A lift-off cover closes the battery and sonar bay of a small survey boat against rain and spray, and 100 are needed a year. From the middle of the after seam, in the plane of the deck, it fills a gap from x −2 to 566 between two decks whose top is flat to y 252, falls to 6 mm down at y 294 and then to 32 mm down at y 330; under it stands a coaming of 516 by 494 mm, centred at x 282, with its top 9 mm down and a gasket that is squeezed to 6 mm and pushes back with 80 N/m, and round the coaming lies a gutter about 26.5 mm down at the ends and 27 mm near the middle. Four latches with 38 mm bodies and 46 mm flanges stand at x 95 and 469, y ±196. Between each two neighbouring latches an ABS rib 290 mm long, 40 mm high and 8 mm thick is glued under the cover, and a 5 mm doubler round each latch joins the ribs' ends.

The gasket line is about 1.84 m long, so it pushes up with 1.84 × 80 = 147 N, or 37 N for each latch. That is a light load for a formed ABS sheet at the latches, and one tool serves the yearly hundred. Between the latches the ribs must carry it: over the 392 mm along an open end, a bare strip 80 mm wide and 3 mm thick (E 2200 MPa) would bow by 5 × 0.08 × 392⁴ / (384 × 2200 × 180) = 62 mm and let go of the gasket, where a rib bows by about 0.3 mm. The cover is not tight until they are glued in.

The wall is 3 mm, which puts the underside 6 mm above the coaming, as the gasket asks. The outside repeats the decks' section and is 560 mm long, so a 4 mm seam stays at each end. The sides wrap over the bevel and stop 25.5 mm down, about 1 to 1.5 mm above the gutter, so that they shed water and never carry the hatch. The ends are open.

A flat sheet of this span would drum and hold puddles. A hump up to 20 mm high gives the middle depth, and leaves flat ground round the four 38.5 mm latch holes.

The part in build123d (millimetres):

```python
"""Hatch."""

from functools import cache
from build123d import *

WALL = 3
CROWN = [(252, 0), (294, -6), (330, -32), (330, -62)]  # (y, z): flat, fall, bevel, and a skirt that is trimmed off
CROWN_BLENDS = (12, 8, 16)
GUTTER = 27  # greatest depth of the gutter round the coaming
HATCH_L, SEAM = 564, 2
HATCH_HUMP = [(55, (90, -5), (130, -18)), (95, (105, 2), (165, -14)), (165, (120, 14), (195, -12)), (235, (130, 20), (210, -12)),
              (340, (135, 14), (205, -12)), (450, (130, 7), (185, -12)), (485, (120, 3), (165, -13)), (515, (105, -6), (140, -19))]
LATCH_AT = [(x, y) for x in (95, HATCH_L - 95) for y in (-196, 196)]  # flush in the hatch
LATCH_D = 38


def faired(rows, steps=3):
    """The rows, flattened, with further ones between them on curves that never overshoot."""
    flat = [[v for item in row for v in (item if isinstance(item, tuple) else (item,))] for row in rows]
    rates = [[v - u for u, v in zip(a, b)] for a, b in zip(flat, flat[1:])]
    slopes = [rates[0], *([2 * p * q / (p + q) if p * q > 0 else 0 for p, q in zip(a, b)] for a, b in zip(rates, rates[1:])), rates[-1]]
    between = [[(1 + 2 * t) * (1 - t) ** 2 * a + t * (1 - t) ** 2 * p + t * t * (3 - 2 * t) * b + t * t * (t - 1) * q
                for a, b, p, q in zip(flat[k], flat[k + 1], slopes[k], slopes[k + 1])]
               for k in range(len(rates)) for t in (i / steps for i in range(steps))]
    return between + flat[-1:]


def blended(knuckles, blends):
    """Half a station, from the middle outward: each knuckle becomes the three poles of a blend."""
    line = [Vector(knuckles[0].X, -knuckles[0].Y, knuckles[0].Z), *knuckles]
    poles = []
    for before, corner, after, blend in zip(line, line[1:], line[2:], blends):
        reach = 1 / (1 / blend + 2.1 / min((before - corner).length, (after - corner).length))
        poles += [corner + (before - corner).normalized() * reach, corner, corner + (after - corner).normalized() * reach]
    return poles + knuckles[-1:]


def stations(rows, inset, inward):
    """Closed sections through rows of (knuckles, blends), moved in by inset square to the surface. inward is 1 for a bottom, -1 for a top."""
    net = [blended(*row) for row in rows]
    moved = []
    for i, poles in enumerate(net):
        aft, fore = net[max(i - 1, 0)], net[min(i + 1, len(net) - 1)]
        along = [(b - a).normalized() for a, b in zip(aft, fore)]
        across = [poles[j + 1] - p if j % 3 == 0 and j < len(poles) - 1 else p - poles[j - 1] for j, p in enumerate(poles)]
        normals = [t.cross(d).normalized() * inward for t, d in zip(along, across)]
        for j in range(1, len(poles) - 1, 3):
            normals[j] = (normals[j - 1] + normals[j + 1]) / (1 + normals[j - 1].dot(normals[j + 1]))
        row = [p + n * inset for p, n in zip(poles, normals)]
        if i in (0, len(net) - 1):  # the ends stay flat
            face = Vector(0, 1, 0).cross(poles[-1] - poles[0]).normalized() * inward
            level = face.dot(poles[0]) + (inset if i == 0 else -inset)
            row = [p + t * ((level - face.dot(p)) / face.dot(t)) for p, t in zip(row, along)]
        moved.append(row)
    return [outline(row) for row in moved]


def outline(poles):
    """The whole closed station from the poles of its port half."""
    ring = [Vector(p.X, -p.Y, p.Z) for p in reversed(poles)] + poles
    edges = [Edge.make_line(ring[0], ring[1])]
    for j in range(1, len(ring) - 1, 3):
        edges += [Edge.make_bezier(*ring[j:j + 3]), Edge.make_line(ring[j + 2], ring[j + 3])]
    return Wire(edges + [Edge.make_line(ring[-1], ring[0])])


def knuckles(x, rake, values):
    return [Vector(x + rake * z, y, z) for y, z in zip(values[::2], values[1::2])]


def crown_body(x0, x1, inset, aft=0, fore=0):
    """A length of the crowned and bevelled deck, in the deck's plane; its ends lean in by the angles aft and fore."""
    first, _ = stations([([Vector(x, y, z) for y, z in CROWN], CROWN_BLENDS) for x in (x0 - 80, x1 + 80)], inset, -1)
    bar = Solid.extrude(Face(first), (x1 - x0 + 150, 0, 0))
    for x, turn in ((x0, aft - 90), (x1, 90 - fore)):
        bar = bar.split(Plane(Pos(x, 0, 0) * Rot(0, turn, 0)).offset(-inset), Keep.BOTTOM)
    return bar


@cache
def hatch_body(inset, over=0):
    rows = [(knuckles(x, 0, values), (40,)) for x, *values in faired(HATCH_HUMP)]
    return crown_body(SEAM - inset - over, HATCH_L - SEAM + inset + over, inset).fuse(Solid.make_loft(stations(rows, inset, -1)))


def at_height(points, z):
    return [Pos(x, y, z) for x, y in points]


HATCH_HOLES = [(at_height(LATCH_AT, 0), LATCH_D + 0.5)]


def drilled(shell_holes):
    holes_in_wall = [place * Pos(0, 0, -WALL - 1.5) * Solid.make_cylinder(d / 2, WALL + 3) for places, d in shell_holes for place in places]
    add(holes_in_wall, mode=Mode.SUBTRACT)


with BuildPart() as hatch:
    add(hatch_body(0))
    add(hatch_body(WALL, 5), mode=Mode.SUBTRACT)
    split(bisect_by=Plane.XY.offset(1.5 - GUTTER))
    drilled(HATCH_HOLES)

result = hatch.part
```
